A 25 mm gearmotor has to sit true in the end of a bored sleeve, and come out again by hand when it is worn. The sleeve's bore is 25 mm across and 6 mm deep, measured forward from its rear end, where the motor's face lies. Two M3 set screws come in through the sleeve's wall, 3 mm from that end and 120° apart. The motor's face has a 7 mm boss, 2.5 mm high, round its shaft, and two M3 threads 5 mm deep, 17 mm apart. A coupling turns 1 mm ahead of the bore's floor, so nothing may stand out at the front. The motor's torque is up to 0.47 N m; its shaft brings no thrust. The place is dry and sealed, and 300 are needed a year.

A plain disc does this. I turn it from 6061 bar, 6 mm thick to fill the bore's depth and 24.95 mm across, so that it slides in by hand with little play. A 7 mm hole centres it on the motor's boss.

Two M3 × 10 countersunk screws hold the motor. They lie flush at the front, clear of the coupling, and enter the motor by 4 mm of its 5.

Round the edge runs a groove, 3.2 mm wide with a root of 23.4 mm, where the set screws press. They have to hold 0.47 N m at 11.7 mm radius, about 40 N between them. Set screws raise burrs, and on a plain rim those would jam the disc in its bore. In the groove they stay 0.8 mm below the surface, and the disc still draws out. The groove also keeps the motor from sliding back if a screw loosens a little.

CAD program (FreeCAD, mm):

```python
"""Motor mount."""

import FreeCAD as App
import Part
from FreeCAD import Vector

CLEAR = {2: 2.4, 2.5: 2.9, 3: 3.4, 4: 4.5, 5: 5.5}
SINK = 2.24  # a countersunk head, in diameters
MOUNT_Z, MOUNT_T, MOUNT_D, MOUNT_PLAY = 100, 6, 25, 0.05
MOUNT_GROOVE = (23.4, 3.2)
MOTOR_Z = MOUNT_Z + MOUNT_T
MOTOR_BOSS = 7
MOTOR_HOLES = 17
SIDES = (-1, 1)


def half_section(*corners):
    """A face to revolve about z, through corners (diameter, z)."""
    points = [Vector(d / 2, 0, z) for d, z in corners]
    return Part.Face(Part.makePolygon(points + points[:1]))


def groove(d, root, start, width):
    """The four corners of a groove in a half section."""
    return (d, start), (root, start), (root, start + width), (d, start + width)


def countersunk(part, places, d, depth):
    """Cut screw holes that run up from places, with the heads' sinks at places."""
    for place in places:
        part = part.cut(Part.makeCylinder(CLEAR[d] / 2, depth, place))
        part = part.cut(Part.makeCone(SINK * d / 2, 0, SINK * d / 2, place))
    return part


MOTOR_SCREWS = [(s * MOTOR_HOLES / 2, 0) for s in SIDES]
MOUNT_SINKS = [Vector(x, y, MOUNT_Z) for x, y in MOTOR_SCREWS]


def make_motor_mount():
    """Slides into the sleeve, and two set screws grip its groove; with these backed out of the groove and the coupling's screw slack, the motor draws out by hand.
    z points backward: the disc's front is at z = 100, and the motor's face, at the sleeve's rear end, at z = 106."""
    spigot, (root, width) = MOUNT_D - MOUNT_PLAY, MOUNT_GROOVE
    chamfer = 0.3
    profile = half_section(
        (MOTOR_BOSS, MOUNT_Z),
        (spigot - 2 * chamfer, MOUNT_Z),
        (spigot, MOUNT_Z + chamfer),
        *groove(spigot, root, MOUNT_Z + (MOUNT_T - width) / 2, width),
        (spigot, MOTOR_Z),
        (MOTOR_BOSS, MOTOR_Z),
    )
    part = profile.revolve(Vector(0, 0, 0), Vector(0, 0, 1), 360)
    return countersunk(part, MOUNT_SINKS, 3, MOUNT_T)


result = make_motor_mount()
Part.show(result)
```
